The end of a soft sealing band has to be held inside the cover of an air cylinder. Zero is the cover's inner face and the band's back; outward means into the cover.

The band runs 12.5 mm outward, in a tunnel 13 mm deep with 3 mm of height above the band. Two ribs on the band's back leave 3.6 mm between them. An M3 set screw comes down 9.5 mm outward. On the other side of the face is the barrel's open slot, 5 mm wide, with a dust strip across it 7 mm up. There, 3 mm inward, an O-ring presses the band up from below and the band needs backing.

The clamp is fitted before that strip, from above through the slot, with the cover already on. Expect a pull of up to 40 N on the band. 4,000 a year.

It has to drop into the slot and then slide outward under the tunnel's roof, so I make it a flat piece standing on edge. All its working features then lie in one outline, which is laser-cut from 3 mm mild steel plate without further machining. At 3 mm it has 0.3 mm to each rib.

The toe reaches 12.5 mm outward and is 2.5 mm high, so it slides in freely. Four teeth, 0.4 mm high at 1.5 mm pitch, lie centred under the set screw and sink into the band. The screw stands in a notch 0.4 mm deep, which locks the clamp lengthwise.

The heel is 7 mm long and 6.2 mm high. It stops against the cover's face, stays 0.8 mm under the dust strip and backs the band across the O-ring. Just outside the face the clamp rises to 2.95 mm, so the roof stops it from tipping. It is zinc plated.

The part in build123d (millimetres):

```python
"""Inner clamp. Drops into the barrel's open slot, between the band's ribs, and slides into the fitted cover until its heel stops.
The set screw stands in its notch and sinks its teeth into the band; the heel backs the band over the spigot's O-ring."""

from build123d import *

COVER_T = 28
INNER_T = 2
CLAMP_U = 15
SET_SCREW_U = 18.5
TUNNEL_H = 5
PRESSER_T, PRESSER_H, PRESSER_HEEL = 3, 2.5, (7, 6.2)  # inner band clamp: thickness, height of its toe, length and height of its heel
TEETH = 4
TOOTH_PITCH = 1.5
TOOTH_H = 0.4
PRESSER_NOTCH = (2.5, 0.4)


def outline(corners, radius=0):
    """A polygon; a corner's third number is its own radius."""
    with BuildSketch() as sketch:
        points = [c[:2] for c in corners]
        area = sum(a[0] * b[1] - a[1] * b[0] for a, b in zip(points, points[1:] + points[:1]))
        Polygon(*(points if area > 0 else points[::-1]), align=None)
        for c in corners:
            if r := c[2] if len(c) > 2 else radius:
                fillet(sketch.vertices().sort_by_distance((c[0], c[1], 0))[0], r)
    return sketch.sketch


def inner_clamp_corners():
    """Seen from the side, in u and the height over the band's back.
    u is measured inward from the cover's outer end face, so the cover's inner face lies at u = COVER_T."""
    toe, (heel_l, heel_h), (notch_w, notch_depth) = CLAMP_U + 0.5, PRESSER_HEEL, PRESSER_NOTCH
    roof, first = TUNNEL_H - INNER_T - 0.05, SET_SCREW_U - (TEETH - 1) * TOOTH_PITCH / 2
    teeth = [(first + k * TOOTH_PITCH + s * TOOTH_H, -TOOTH_H * (s == 0)) for k in range(TEETH) for s in (-1, 0, 1)]
    notch = [(SET_SCREW_U + s * (notch_w / 2 + up), PRESSER_H - notch_depth + up) for s, up in ((1, notch_depth), (1, 0), (-1, 0), (-1, notch_depth))]
    heel = [(COVER_T + heel_l - 1, 0), (COVER_T + heel_l, 1), (COVER_T + heel_l, heel_h), (COVER_T, heel_h), (COVER_T, roof), (COVER_T - 1.5, roof), (COVER_T - 3.5, PRESSER_H)]
    return [(toe, 0.3), *teeth, *heel, *notch, (toe + 0.6, PRESSER_H), (toe, PRESSER_H - 0.6)]


with BuildPart() as clamp:
    extrude(outline(inner_clamp_corners()), PRESSER_T)

result = clamp.part
```
